- Lower half of a switch's contact block; guides the snap mechanism and insulates it. Datum: sliding plane z 0, block's middle x 0, y 0; mm.
- Chamber, at its floor: x -19.7 to 13.1, 25.4 wide. Two pillars, 4.6 diameter, at x 0.4, y ±10.5, stand 4.9 off its floor, tops at z 3.7, joined to the side walls. Screws 2.2 pass down into them and need insulating.
- Push rod: fork 7.4 wide, its crosspiece at x 1.3 to 3.3, its two prongs from there to x -5.3; heel 3.2 wide, z 2 to 10.7, end at x 12.6, reached by the plunger; moves 4 toward -x.
- Rod spring: 3.6 outside, 13 long, from x 1.3 toward -x.
- Carrier: feet to y ±10.9, deck underside z 4.3; moves 1.4 toward +x.
- Rocker: axle 2 diameter, 9.6 long, x -6.4, z 4.8.
- Snap springs, 4 outside, go in last, from (7.4, ±2.9) to (6.3, ±8.8), z 2.
- Lid at z 9.9.

Everything that moves should drop in from above, so the case is an open box in PBT-GF30 V0, parted at its rim. It is 26 x 25.2 mm with 1.2 mm walls, inside the chamber's room.

Two rails, 7.6 mm apart, guide the rod's 7.4 mm fork, and their tops at z 4.3 carry the carrier's deck. Toward the end wall they rise to z 5.8 and hold the rocker's axle in open slots 2.2 mm wide, so it drops in too. The end wall gives the rod spring its seat. The opposite wall has a slot for the rod's heel and the plunger.

The snap springs can only go in when rod and carrier are in place. Two windows in the floor let them through, and the chamber's floor then closes these.

Sockets of 4.7 mm fit over the pillars and locate the block. Above them, sleeves rise to the lid round the screws, so that live parts cannot reach the steel.

The part in CadQuery (millimetres):

```python
"""Block case."""

from math import radians, tan
import cadquery as cq

DRAFT = 0.5
PLAY = 0.2
EDGE_R = 0.5
LEAN = tan(radians(DRAFT))
BODY_W = 31
CORNER_R = 1.5
CASE_L = 26
CASE_W = 25.2
WALL = 1.2
RIB = 1
FIX_X = 0.4
FIX_PITCH = 21
FIX_HOLE = 2.4
PILLAR_D, PILLAR_TOP, SLEEVE_D, WINDOW = 4.6, 3.7, 4, [(2, 2), (10, 2), (10, 9.3), (4.2, 9.3)]
ROD_W = 3.2
ROD_H = 4
ROD_END = 11.4
FORK_X = (1.3, 3.3)
FORK_W = 7.4
DECK_Z = 4.3
PIVOT_X = -6.4
PIVOT_Z = 4.8
PIVOT_D = 2
BRIDGE_H = 4.4
CONTACT_H = 0.5
LEG_X = 5.2
CONTACT_Z = DECK_Z + RIB + BRIDGE_H / 2
CASE_TOP = CONTACT_Z + BRIDGE_H / 2 + PLAY
NC_X = 2 * CONTACT_H - LEG_X
END_WALL_X, RAIL_PITCH = WALL + LEAN * CASE_TOP - CASE_L / 2, FORK_W + PLAY + WALL


def level(z):
    return cq.Workplane("XY", origin=(0, 0, z))


def rounded(length, width, r):
    return cq.Sketch().rect(length, width).vertices().fillet(r)


def pillars(z, d, width, height):
    """Round each block screw, and from there out into the side walls."""
    y = FIX_PITCH / 2
    return (
        level(z)
        .moveTo(FIX_X - d / 2, width / 2)
        .lineTo(FIX_X - d / 2, y)
        .threePointArc((FIX_X, y - d / 2), (FIX_X + d / 2, y))
        .lineTo(FIX_X + d / 2, width / 2)
        .close()
        .extrude(height, taper=DRAFT)
        .mirror("XZ", union=True)
    )


case = (
    level(CASE_TOP)
    .placeSketch(rounded(CASE_L, CASE_W, CORNER_R))
    .extrude(-CASE_TOP - WALL, taper=DRAFT)
    .faces("<Z")
    .edges()
    .chamfer(0.8)
)
case = case.cut(
    level(CASE_TOP)
    .placeSketch(rounded(CASE_L - 2 * WALL, CASE_W - 2 * WALL, EDGE_R))
    .extrude(-CASE_TOP, taper=DRAFT)
)
# the snap springs go in last, through two windows that the body's floor then closes
case = case.cut(level(0).polyline(WINDOW).close().extrude(-WALL).mirror("XZ", union=True))
# guides the rod's heel and lets the plunger's stem in
case = case.cut(
    level(CASE_TOP)
    .center((ROD_END + CASE_L) / 2, 0)
    .rect(CASE_L - ROD_END, ROD_W + 1.5 * PLAY)
    .extrude(ROD_H / 2 - PLAY - CASE_TOP, taper=DRAFT)
)

# Sockets for the body's pillars, and sleeves that insulate the block screws
for d, top in ((PILLAR_D + 2 * RIB, PILLAR_TOP + RIB), (SLEEVE_D + PLAY, CASE_TOP)):
    case = case.union(pillars(0, d, CASE_W - WALL, top))
case = case.cut(pillars(-WALL, PILLAR_D + PLAY / 2, BODY_W, WALL + PILLAR_TOP))
case = (
    case.copyWorkplane(level(CASE_TOP))
    .pushPoints([(FIX_X, -FIX_PITCH / 2), (FIX_X, FIX_PITCH / 2)])
    .hole(FIX_HOLE)
)

# The rod slides between two rails and the carrier on them; their high ends are the rocker's bearings
for x, top in ((FORK_X[0], DECK_Z), (NC_X - 1.5 * PLAY, PIVOT_Z + PIVOT_D / 2)):
    x0 = END_WALL_X - EDGE_R
    case = case.union(
        level(0)
        .pushPoints([((x0 + x) / 2, -RAIL_PITCH / 2), ((x0 + x) / 2, RAIL_PITCH / 2)])
        .rect(x - x0, WALL)
        .extrude(top, taper=DRAFT)
    )
case = case.cut(
    cq.Workplane("XZ")
    .center(PIVOT_X, PIVOT_Z + PIVOT_D / 2)
    .slot2D(2 * PIVOT_D + PLAY, PIVOT_D + PLAY, 90)
    .extrude(RAIL_PITCH / 2 + WALL, both=True)
)

result = case
```
